A robot arm stands on a welded steel stand, and this piece is the stand's top. Below it are four 152.4 mm square posts centred 383.8 mm either way from the middle, joined by beams 76.2 mm wide centred 409.9 mm out. The robot's iron base covers 620 mm across, from 310 mm in front of the middle to 438 mm behind, and needs a flat seat. Its eight M20 screws reach 25 mm below that seat, at ±250/±165 and ±165/±250 mm. Two locating pins with 12 mm shanks stand at (288, 110) and (−288, −110). Robot and load weigh 12 kN, tip the seat with 12 kNm and twist it with up to 12.25 kNm. Fitters reach up through the middle to the cables and need 380 mm clear; the base is hollow to 268 mm radius, apart from a ledge at the back. We build 400 a year.

The seat has to be flat, threaded and weldable, so I use S235 plate, 31.75 mm thick and plasma-cut to 920 mm square. That brings its edges flush with the posts.

Welding will pull the plate, so the seat is finished afterwards: 0.75 mm is skimmed off an area of 630 × 758 mm, just larger than the base. The 31 mm left holds the full 25 mm of each M20 screw. The tapped holes and the two reamed 12 mm pin holes are also made after welding, so they stay true to the seat.

The arm turns all the way round, so the tipping moment pulls hardest when the arm points straight away from a screw, 300 mm from the middle: 12 kNm × 300 / 358,900 mm² = 10.0 kN, which is little for M20.

A 420 mm hole lets both arms through and leaves the base's rim fully supported. Four 6.6 mm holes over the posts vent them during welding.

The part in CadQuery (millimetres):

```python
"""Pedestal top."""

import cadquery as cq


def corners(a, b):
    return [(i * a, j * b) for i, j in ((1, 1), (-1, 1), (-1, -1), (1, -1))]


HOLD_D = 6.6  # vents over the posts
PEDESTAL_WIDE, TOP_THICK, TOP_SKIM, TOP_HOLE = 920, 31.75, 0.75, 420
POST = (152.4, 152.4, 7.94, 12)
POST_AT = (PEDESTAL_WIDE - POST[0]) / 2
BASE_WIDE = 620
BASE_BOLTS = corners(250, 165) + corners(165, 250)
BASE_PINS = [(288, 110), (-288, -110)]

top_seat = (
    cq.Workplane("XY", origin=(0, -64, TOP_THICK - TOP_SKIM))
    .box(BASE_WIDE + 10, 758, TOP_SKIM + 0.5, centered=(True, True, False))
    .edges("|Z")
    .fillet(10)
)

top = (
    cq.Workplane("XY")
    .box(PEDESTAL_WIDE, PEDESTAL_WIDE, TOP_THICK, centered=(True, True, False))
    .edges("|Z")
    .fillet(POST[3])
    .faces(">Z")
    .workplane(origin=(0, 0, TOP_THICK))
    .hole(TOP_HOLE)
    .pushPoints(corners(POST_AT, POST_AT))
    .hole(HOLD_D)
    .pushPoints(BASE_BOLTS)
    .hole(20)
    .pushPoints(BASE_PINS)
    .hole(12)
    .cut(top_seat)
)

result = top
```
